- Job: passes the load from a stud's ball end into an air-bearing pad, and lets the pad rock until it lies flat on its track.
- Ball: 6 mm diameter, hardened steel.
- Pad: aluminium, with a flat-bottomed pocket 13 mm in diameter and 5 mm deep.
- In some pads a stack of disc springs, 12.5 mm outside and 6.2 mm inside, lies under the seat. The seat must then slide in the pocket.
- Height: no more than 7 mm from the seat's underside, or it meets the stud's holder.
- Load: up to 900 N along the stud, steady, with very small rocking movements.
- Clean indoor air; no regreasing.
- 4,000 a year.

The ball has to centre itself and still rock, so I give the seat a 90° cone. The ball touches it on a circle 4.2 mm across. At 900 N that is 95 N per millimetre of contact, or about 1,060 MPa of contact pressure on a 3 mm ball radius. Aluminium or soft steel would dent and the pad would lose its setting, so the seat is 420 stainless, turned and then hardened. It needs no plating.

The cone is 7 mm wide at its mouth and 3.5 mm deep. In a height of 6 mm that leaves 2.5 mm of solid steel below its point, and a full flat face for the pocket or the springs.

The outside is 12.9 mm, 0.1 mm under the pocket, so the seat slides on its springs without wandering. A 0.4 mm chamfer goes round the top edge.

The model, in CadQuery:

```python
"""Ball seat."""

import cadquery as cq

SEAT_D, SEAT_H, SEAT_CONE_D = 12.9, 6, 7

# (diameter, z)
SEAT_PROFILE = [(SEAT_D - 0.8, SEAT_H), (SEAT_D, SEAT_H - 0.4), (SEAT_D, 0)]

profile = [(0, SEAT_H - SEAT_CONE_D / 2), (SEAT_CONE_D, SEAT_H), *SEAT_PROFILE, (0, 0)]

result = (
    cq.Workplane("XZ")
    .polyline([(d / 2, z) for d, z in profile])
    .close()
    .revolve(360, (0, 0), (0, 1))
)
```
